One block is to cushion both ends of travel of a robot's elbow.

- It sits on the flat face of the lower arm, 155 mm from the elbow axis, over a cast lug: 16 mm wide, 45 long toward the axis, 16 high, with 1.5° of draft.
- Two flat stop faces on the elbow come at it from either side. Each lies nearly on a radius of the axis and begins 4 mm above the arm's face; one of them ends 165 mm from the axis. They leave 277° free between them.
- The working range is 255°. Contact should come about 1.5° beyond each end.
- Screw heads on the elbow sweep past 19.9 mm above the arm's face.
- Load: the forearm with 60 kg resting on it after a brake is released, 1,100 Nm.
- Oil and coolant are present. It must be replaceable.
- Quantity: 1,500 a year.

The angles set the width: 277 less 255 and twice 1.5 leaves about 19°, or 9.5° each side of the middle. At 155 mm radius that is a block about 52 wide. It widens from 43 to 63 away from the axis, so each flank lies along a radius and meets its stop flat.

It is cast in polyether polyurethane of 95 Shore A, which stands oil and coolant, with a hollow that fits the lug. The iron takes the push, and the block is glued on, so a torn one can be cut off. Beside the lug the block is about 15 to 22 mm thick. The height of 18.5 clears the passing screws by 1.4.

At rest the load on the shorter stop is 1,100 / 0.148 = 7.4 kN on about 35 × 12 mm, or 18 MPa. That is over three times the 5 MPa or so that NBR bears at rest, so a block of NBR would be crushed against its lug. The polyurethane gives by about a third at 18 MPa, or 5 to 7 mm, which leaves at least 10 mm between stop and lug. The elbow then rests 2 to 3° past first contact. The squeezed block bulges upward, but no screw stands over it at either end of travel. How far it gives, how much of that stays after a long rest, and how it stands the oil and coolant must still be tested. The block suits a slow overrun, not a full-speed crash.

The model, in build123d:

```python
"""Elbow damper. The arm's face is z = 0, and the elbow axis lies 155 mm from the origin toward +y."""

import math
from typing import NamedTuple
from build123d import *

DRAFT = 1.5
CENTRE = (0, 0)


def spot(way, level, at=CENTRE):
    """The point at a level on the axis of way; at gives the other two coordinates in their order."""
    p = list(at[:2])
    p.insert("XYZ".index(way[1]), level)
    return Vector(*p)


def oblong(a0, a1, b0, b1, r=0):
    return [(a0, b0, r), (a1, b0, r), (a1, b1, r), (a0, b1, r)]


def both_sides(half):
    """An outline from its half, mirrored in the first coordinate."""
    return [*half, *((-p[0], *p[1:]) for p in reversed(half))]


def outline(corners, way="+Z", level=0):
    """A sketch through corners (a, b) or (a, b, radius)."""
    points, runs = [spot(way, level, c) for c in corners], []
    for k, (p, c) in enumerate(zip(points, corners)):
        u, v = (points[k - 1] - p).normalized(), (points[(k + 1) % len(points)] - p).normalized()
        half, r = math.radians(u.get_angle(v)) / 2, c[2] if len(c) > 2 else 0
        runs.append([p + u * (r / math.tan(half)), p + (u + v).normalized() * (r / math.sin(half) - r), p + v * (r / math.tan(half))] if r else [p])
    edges = []
    for run, following in zip(runs, runs[1:] + runs[:1]):
        edges += [Edge.make_three_point_arc(*run)] if len(run) > 1 else []
        edges += [Edge.make_line(run[-1], following[0])] if (run[-1] - following[0]).length > 1e-6 else []
    return Face(Wire(edges))


def prism(corners, way, start, end, mode=Mode.ADD, taper=0):
    """Extrudes an outline from one level to another."""
    face, along = outline(corners, way, start), spot(way, end - start).normalized()
    extrude(face if face.normal_at().dot(along) > 0 else -face, abs(end - start), along, taper=taper, mode=mode)


class Damper(NamedTuple):
    """A block of polyether polyurethane, 95 Shore A, that strikes along x."""
    corners: list
    high: float
    lug: list
    lug_high: float


ELBOW_DAMPER = Damper(both_sides([(31.5, -30, 12), (21.5, 29, 5)]), 18.5, oblong(-8, 8, -23, 22, 6), 16)


def damper_lug(damper):
    with BuildPart() as part:
        prism(damper.lug, "+Z", 0, damper.lug_high, taper=DRAFT)
        fillet(part.edges().group_by(Axis.Z)[-1], 2)
    return part.part


damper = ELBOW_DAMPER

with BuildPart() as part:
    prism(damper.corners, "+Z", 0, damper.high, taper=DRAFT)
    fillet(part.edges().group_by(Axis.Z)[-1], 1.5)
    add(damper_lug(damper), mode=Mode.SUBTRACT)

result = part.part
```
